Four arms on each drone fold by hand, 240 arms a year. This part is the moving half of the fold joint and carries the arm tube.

Datum: hinge centre on the arm's axis, x outward, y toward the fold pin.

- Fixed half: a 6 mm pin along z at y 15, in a slot 18.6 mm high that also holds a 0.8 mm washer and a 0.8 mm spring. A tongue with its flat face at y −9 ends at x 23. Outside, it tapers from 33 mm diameter at x 16 to 30 mm at x 22.
- Locking collar: it closes over the tongue's taper. It has an M30 × 3 thread from x 31 to 48 and a plain 30.4 mm bore just inboard. It must not shake loose.
- Arm tube: 22 mm bore, starting at x 48.
- A cable braid about 6 mm thick runs through the middle.

In flight the motor lifts with up to 45 N at x 310. The pin must not carry that load.

The thread, taper and spigot must share one axis, so the plug is turned from 7075 bar. The hinge side is milled afterwards.

The knuckle is 17 mm high, which leaves room for washer and spring in the slot. It is 13 mm thick and bored 8 mm for a bush. A flat at y −9 meets the tongue and stops the arm when it is open.

The plug's taper is 0.1 mm lower than the tongue's. The collar therefore touches the tongue first and draws it onto the flat, and the lift goes through that closed joint. A groove of 28 mm diameter holds a 1.5 mm O-ring. In the collar's 30.4 mm bore the ring is squeezed by 20% and brakes the collar.

The spigot is 21.8 mm in diameter and 30 mm long, with 0.1 mm all round for adhesive. At its root 45 N × 262 mm gives 11.8 N m, or 22 MPa with the 18 mm bore. A cross hole at x 66 takes a screw that sets the tube's angle.

The cable braid bends over the 15 mm bore's mouth at x 9 each time the arm folds, and on a sharp edge it can wear through to the motor's supply. The mouth therefore has a 0.8 mm round. This ends 0.2 mm short of the knuckle, which a 1 mm round would touch, and leaves 0.7 mm of wall beside the flat. The fixed half's bore has a sharp mouth at x −9, which the braid crosses too, so its designer is asked for the same 0.8 mm round.

CAD program (build123d, mm):

```python
"""Hinge plug. The arm's half: a knuckle, a flat for the tongue, the collar's thread and a spigot for the tube."""

from build123d import *

ARM_D = 24
ARM_BORE = 22
PIN_Y = 15
BUSH_D = 8
KNUCKLE = 13
KNUCKLE_H = 17
KNUCKLE_R = 6
EAR_TOP = 15
HINGE_FACE = 9
BAND_D = 49
BAND_BACK = -17
PLUG_BAND = 12
TONGUE_Y = -9
TONGUE_END = 23
LOCK_D = 30
CONE_D, CONE_X, TONGUE_PROUD = 33, (16, 22), 0.1  # the collar meets the tongue's cone first, and draws it onto the plug
LOCK_RING = 28
LOCK_RING_X = (25, 27.15)
PLUG_BORE, PLUG_WIDE_BORE, PLUG_STEP, PLUG_END, BOND_GAP = 15, 18, 31, 78, 0.2
MOUTH_R = 0.8  # the cable braid bends over the bore's mouth; the knuckle stands 1 mm from the bore
CLOCK_D = 3
PLUG_CLOCK_X = 66
COLLAR_END = 48
CUT = Mode.SUBTRACT
STANDING = (Align.CENTER, Align.CENTER, Align.MIN)


def facing(at, way, x_dir=None):
    """A place at a point, with its z along way."""
    return Plane(Vector(at), x_dir=x_dir, z_dir=Vector(way)).location


def block(xs, ys, zs, mode=Mode.ADD):
    with Locations((sum(xs) / 2, sum(ys) / 2, sum(zs) / 2)):
        Box(*(abs(b - a) for a, b in (xs, ys, zs)), mode=mode)


def rod(a, b, d, mode=Mode.ADD):
    run = Vector(b) - Vector(a)
    with Locations(facing(a, run)):
        Cylinder(d / 2, run.length, align=STANDING, mode=mode)


def posts(spots, d, zs, mode=Mode.ADD):
    """Upright bosses or holes."""
    with Locations(*[(x, y, min(zs)) for x, y in spots]):
        Cylinder(d / 2, abs(zs[1] - zs[0]), align=STANDING, mode=mode)


def turned(outside, inside=(), axis=Axis.Z, mode=Mode.ADD):
    """A body of revolution from rows (diameter, station), both lists in rising order."""
    inside = inside or [(0, outside[0][1]), (0, outside[-1][1])]
    with BuildSketch(Plane.XZ) as section:
        Polygon(*[(d / 2, s) if axis == Axis.Z else (s, d / 2) for d, s in [*outside, *inside[::-1]]], align=None)
    revolve(section.sketch, axis, mode=mode)


CONE_RUN = (CONE_X[1] - CONE_X[0]) / (CONE_D - LOCK_D)
PLUG_CONE = [(CONE_D - 2 * TONGUE_PROUD, PLUG_BAND), (CONE_D - 2 * TONGUE_PROUD, CONE_X[0]), (LOCK_D, CONE_X[1] - 2 * TONGUE_PROUD * CONE_RUN)]
PLUG_OUTSIDE = [(BAND_D, -KNUCKLE / 2), (BAND_D, PLUG_BAND), *PLUG_CONE, (LOCK_D, COLLAR_END - 1.5), (LOCK_D - 3, COLLAR_END),
                (ARM_BORE - BOND_GAP, COLLAR_END), (ARM_BORE - BOND_GAP, PLUG_END - 0.5), (ARM_BORE - 1, PLUG_END)]
PLUG_INSIDE = [(PLUG_BORE, -KNUCKLE / 2), (PLUG_BORE, PLUG_STEP), (PLUG_WIDE_BORE, PLUG_STEP), (PLUG_WIDE_BORE, PLUG_END)]


def square_band(xs):
    """Mills the turned band to a rectangle, with round corners on the pin's side."""
    with BuildPart(mode=Mode.PRIVATE) as waste:
        block(xs, (-BAND_D, BAND_D), (-BAND_D, BAND_D))
        block(xs, (BAND_BACK, PIN_Y + KNUCKLE / 2), (-EAR_TOP, EAR_TOP), CUT)
    add(waste.part, mode=CUT)


def leave_knuckle(xs, y_from, y_inner, half):
    """Mills the hinge's face, and leaves a round-nosed knuckle standing."""
    outer = PIN_Y + KNUCKLE / 2
    with BuildPart(mode=Mode.PRIVATE) as waste:
        block(xs, (y_from, BAND_D), (-BAND_D, BAND_D))
        with BuildSketch():
            with Locations((xs[0], (y_inner + outer) / 2)):
                RectangleRounded(2 * HINGE_FACE + KNUCKLE, outer - y_inner, KNUCKLE_R)
        extrude(amount=half, both=True, mode=CUT)
    add(waste.part, mode=CUT)


def groove(d, a, b, axis=Axis.Z):
    turned([(d + 6, a), (d + 6, b)], [(d, a), (d, b)], axis, CUT)


with BuildPart() as plug:
    turned(PLUG_OUTSIDE, PLUG_INSIDE, Axis.X)
    square_band((-KNUCKLE / 2, PLUG_BAND + 0.5))
    leave_knuckle((HINGE_FACE, -KNUCKLE), -BAND_D, PIN_Y - KNUCKLE / 2, KNUCKLE_H / 2)
    groove(LOCK_RING, *LOCK_RING_X, Axis.X)
    block((0, TONGUE_END + 0.5), (-BAND_D, TONGUE_Y), (-BAND_D, BAND_D), CUT)
    posts([(0, PIN_Y)], BUSH_D, (-KNUCKLE, KNUCKLE), CUT)
    rod((PLUG_CLOCK_X, 0, 0), (PLUG_CLOCK_X, ARM_D, 0), CLOCK_D, CUT)
    fillet([e for e in plug.edges().filter_by(GeomType.CIRCLE) if abs(e.radius - PLUG_BORE / 2) < 0.01 and e.center().X < PLUG_STEP - 1], MOUTH_R)

result = plug.part
```
